Each propeller guard comes in two stainless halves, and the front one must come off to change a propeller. We need the small piece that joins them. Datum: the propeller's axis. The rear half ends in a ring of 10 mm tube, 205 mm mean radius; the front half begins with a ring of 4 mm wire, 202 mm mean radius. The facing crowns of the two rings are 4 mm apart, and the halves part midway between.

Joints are at 60, 120, 240 and 300 degrees, each with an M4 screw and nut. Someone may lean on a guard with 400 N, so take 100 N a joint, in either direction along the axis. Rain and detergent. One piece per half and joint, two guards a robot: 960 a year.

One shape can serve both halves if it is flat and 2 mm thick: a pair then fills the 4 mm gap and meets in the parting plane. It is laser-cut from 304, the same steel as the rings, so it welds to them and doesn't rust.

The tab is 28 mm long and 20 mm wide, from 197 to 225 mm radius, so it crosses both ring sizes fully. Its 4.5 mm hole sits at 217 mm, which leaves the nut 3 mm clear of the tube.

From the wire ring to the screw is 15 mm, so 100 N bends the tab with 1.5 N m. The wire ring twists easily, so all of this may come at the screw, where the hole takes 4.5 mm of the width. A tab 14 mm wide would keep 9.5 mm there and see 237 N/mm², over the yield of 304. At 20 mm it keeps 15.5 mm: with a section modulus of 15.5 x 2²/6 = 10.3 mm³ that is 145 N/mm², under the yield. The outer corners have 5 mm radii, as hands reach past them.

The part in build123d (millimetres):

```python
"""Cage tab. The origin lies on the screw hole's axis, 217 from the propeller's axis; x points outward, and z = 0 is one face."""

from functools import cache
from build123d import *

Z = Vector(0, 0, 1)
CLEAR = {3: 3.4, 4: 4.5, 5: 5.5, 6: 6.6, 8: 9}  # clearance holes
HUB_T = 2
TAB_W = 20  # the screw hole leaves 15.5 of it to bear the bending
TAB_R = (197, 225)
TAB_HOLE_R = 217


def outline(corners):
    """A sketch through corners (x, y) or (x, y, radius)."""
    with BuildSketch() as shape:
        Polygon(*[c[:2] for c in corners], align=None)
        for c in corners:
            if len(c) > 2:
                fillet(shape.vertices().sort_by_distance((*c[:2], 0))[0], c[2])
    return shape.sketch


@cache
def make_cage_tab():
    with BuildPart() as tab:
        extrude(outline([(TAB_R[0] - TAB_HOLE_R, -TAB_W / 2, 2), (TAB_R[1] - TAB_HOLE_R, -TAB_W / 2, 5), (TAB_R[1] - TAB_HOLE_R, TAB_W / 2, 5), (TAB_R[0] - TAB_HOLE_R, TAB_W / 2, 2)]), amount=HUB_T, dir=Z)
        Hole(CLEAR[4] / 2)
    return tab.part


result = make_cage_tab()
```
